- Connects a vise grip to a testing machine's adapter.
- Datum: adapter's mouth, on the load axis; "in" is into the adapter, "out" toward the grip.
- Adapter: bore 16 H7, 26 mm deep; 8 mm cross pin centred 12 mm in.
- Lock ring: M18 × 1.5, 9 mm high; tightens against the adapter's mouth to remove play, and must back off for release.
- Grip body: face 28 mm out, with an M12 thread 18 mm deep.
- M12 lock nut, 6 mm high, against that face. The grip must be set at any angle to the pin.
- Load: up to 1 kN, pull or push.
- Handled daily indoors; 600 a year.

Everything here lies on one axis, so the stem is turned from C45, with spigot and ring thread cut in one chucking. The spigot is 15.95 mm for an easy fit in the bore and 24 mm long, 2 mm short of its floor.

The pin hole is 8.5 mm, so the pin goes in by hand, and sits 0.25 mm nearer the mouth. When the ring pushes on the adapter, it draws the stem outward until the hole's inner edge meets the pin. That removes the play.

The M18 thread runs to 18 mm out, so the ring can back off 9 mm. An M12 stud reaches 16 mm into the grip, and the nut locks it at the chosen angle. The smallest section is the 9.4 mm thread relief: 1000 N gives 14 MPa. Chrome plating resists wear from handling.

The part in OpenSCAD (millimetres):

```openscad
// Grip stem. z = 0 lies at the adapter's mouth. The grip is turned on the stud until it faces its mate, and locked there by a nut.

$fn = 96;

STEM_D = 16;
STEM_IN = 24;
PIN_D = 8;
PIN_IN = 12;
PIN_PLAY = 0.5;
RING_THREAD = 18;
STEM_OUT = 28;
STEM_SHOULDER = 18;
STEM_THREAD = 12;
STEM_FIT = STEM_D - 0.05;
STUD_LONG = 16;
RELIEF_W = 3;
RELIEF_D = 9.4;  // DIN 76
RIM = 1.2;  // chamfer at each end
eps = 0.1;

module stem_body() {
    bottom = -STEM_OUT - STUD_LONG;
    rotate_extrude()
        polygon([
            [0, bottom],
            [STEM_THREAD / 2 - RIM, bottom],
            [STEM_THREAD / 2, bottom + RIM],
            [STEM_THREAD / 2, -STEM_SHOULDER - RELIEF_W],
            [RELIEF_D / 2, -STEM_SHOULDER - RELIEF_W],
            [RELIEF_D / 2, -STEM_SHOULDER],
            [RING_THREAD / 2, -STEM_SHOULDER],
            [RING_THREAD / 2, -1],
            [STEM_FIT / 2, -1],
            [STEM_FIT / 2, STEM_IN - RIM],
            [STEM_FIT / 2 - RIM, STEM_IN],
            [0, STEM_IN]
        ]);
}

difference() {
    stem_body();
    // the lock ring takes up the play
    translate([0, 0, PIN_IN - PIN_PLAY / 2])
        rotate([90, 0, 0])
            cylinder(d = PIN_D + PIN_PLAY, h = STEM_D + 2 * eps, center = true);
}
```
